- The turning ring of a crossed roller bearing, between a robot's forearm flange and its gearbox.
- Datum: the plane of the rollers, with heights positive toward the forearm.
- Rollers: 54 of 6 × 5.8 mm, alternately crossed at 45 degrees on a 104 mm circle. The fixed ring's bore is 105 mm.
- Flange: seats at +21 mm, with a spigot of 85.99 mm, 5 mm long, that carries an O-ring. Eight M5 screws on 94 mm reach 5.2 mm in.
- A lip seal for a 103 mm shaft sits from +6.5 to +10.5 mm, and is already in place when the flange group goes on.
- A fixed gear's face lies at −6.5 mm. A flexible gear turns inside: up to 85.2 mm across its sprung teeth, which fade out by −2.7 mm, then a tube of 80.6 mm.
- Carries 159 Nm of tilt and 300 N across. The output torque bypasses it.
- Quantity: 5,000 a year.

This ring is raceway, seal track and threaded mount in one. It is forged in 100Cr6, then turned and tapped soft. Only one band of the outside, from the raceway to the seal track, is induction hardened, so the threads stay tough. Grinding and blackening follow.

It is 27 mm high and starts 0.5 mm clear of the fixed gear. The 86 mm bore takes the flange's spigot. At the gear end it opens as a cone to 90 mm over 3.5 mm, which gives the sprung teeth room. Behind the vee's relief groove 4.5 mm of wall remains.

The outside is 103 mm, and tapers to 100 mm over the last 3 mm to lead a seal lip on. The lip itself runs below that cone.

Eight M5 threads are 6.5 mm deep for screws that reach 5.2. At the very top they come within 0.5 mm of the cone, a thin edge that grows to 2 mm below it.

The model, in build123d:

```python
"""Inner ring.

It is modelled with z = 0 on its gear end, 6 mm below the plane of the rollers, and z rises toward the forearm.
The constants that end in _Z are heights above the gearbox's rear end, where the plane of the rollers lies at 37.5.
"""

import math
from build123d import *

BREAK = 0.3  # chamfer of plain edges
LEAD_IN = 0.5  # chamfer of pilots and seats
RELIEF_W, RELIEF_DEPTH = 1.1, 0.25  # groove beside a ground face
DRILL_POINT = 140
PITCH = {3: 0.5, 4: 0.7, 5: 0.8}
RING_Z = 31  # circular spline against outer ring
FLANGE_Z = 58.5  # inner ring against output flange
ROLLER_D = 6
ROLLER_PCD = 104
RACE_UP = 6.5  # middle of the raceways above the outer ring's rear face
RACE_Z = RING_Z + RACE_UP
RACE_VEE = ROLLER_D * math.sqrt(2)  # from the rollers' circle to each vee's point, on the diameter
INNER_D = 103
INNER_BORE = 86
INNER_Z = RING_Z + 0.5
INNER_H = FLANGE_Z - INNER_Z
INNER_MOUTH_D, INNER_MOUTH_H = 90, 3.5  # room for the flexspline's teeth
FLANGE_PCD = 94
FLANGE_N = 8
FLANGE_M = 5
FLANGE_THREAD_DEPTH = 6.5  # in the inner ring
SEAL_LEAD, SEAL_LEAD_H = 1.5, 3  # on the inner ring; it starts inside the free lip


def eased(before, corner, after):
    """Where a corner's chamfer or radius begins and ends, as (r, z), and the radius: positive if the outline turns left."""
    p, a, b = (Vector(c[0] / 2, c[1]) for c in (corner, before, after))
    back, on = (a - p).normalized(), (b - p).normalized()
    radius = corner[3] if len(corner) == 4 else 0
    leg = radius / math.tan(math.acos(back.dot(on)) / 2) if radius else sum(corner[2:])
    return p + back * leg, p + on * leg, math.copysign(radius, on.cross(back).Z)


def half_section(*corners):
    """Half the section of a turned piece. A corner is (diameter, z), (diameter, z, chamfer) or (diameter, z, 0, radius)."""
    ends = [eased(corners[k - 1], corner, corners[(k + 1) % len(corners)]) for k, corner in enumerate(corners)]
    with BuildSketch(Plane.XZ) as section:
        with BuildLine():
            for k, (start, end, radius) in enumerate(ends):
                Line(ends[k - 1][1], start)
                if radius:
                    RadiusArc(start, end, -radius)
                elif start != end:
                    Line(start, end)
        make_face()
    return section.sketch


def drilled_depth(m, thread_depth):
    """How deep the core hole of a blind thread is drilled at full diameter."""
    return thread_depth + 2 * PITCH[m]


def blind_hole(d, depth, m=None):
    """A blind hole below z = 0 that ends in the drill's point; with m, a thread of that depth above its core hole."""
    full = drilled_depth(m, depth) if m else depth
    thread = [(m, 0), (m, -depth), (d, -depth)] if m else [(d, 0)]
    with BuildPart() as hole:
        revolve(half_section((0, 0), *thread, (d, -full), (0, -full - d / 2 / math.tan(math.radians(DRILL_POINT / 2)))), axis=Axis.Z)
    return hole.part


def tapped_hole(m, depth):
    return blind_hole(m - PITCH[m], depth, m)


def vee(face_d, side, z):
    """Corners of a 90 degree raceway in the face of that diameter, rising in z; side is 1 in a bore and -1 on a shaft."""
    point = ROLLER_PCD + side * RACE_VEE
    half, neck, floor = abs(point - face_d) / 2, point - side * RELIEF_W, point + 2 * side * RELIEF_DEPTH
    return [(face_d, z - half), (neck, z - RELIEF_W / 2), (floor, z - RELIEF_W / 2), (floor, z + RELIEF_W / 2), (neck, z + RELIEF_W / 2), (face_d, z + half)]


with BuildPart() as ring:
    revolve(half_section(
        (INNER_MOUTH_D, 0), (INNER_D, 0, BREAK), *vee(INNER_D, -1, RACE_Z - INNER_Z), (INNER_D, INNER_H - SEAL_LEAD_H),
        (INNER_D - 2 * SEAL_LEAD, INNER_H), (INNER_BORE, INNER_H, LEAD_IN), (INNER_BORE, INNER_MOUTH_H)), axis=Axis.Z)
    with Locations((0, 0, INNER_H)), PolarLocations(FLANGE_PCD / 2, FLANGE_N):
        add(tapped_hole(FLANGE_M, FLANGE_THREAD_DEPTH), mode=Mode.SUBTRACT)

result = ring.part
```
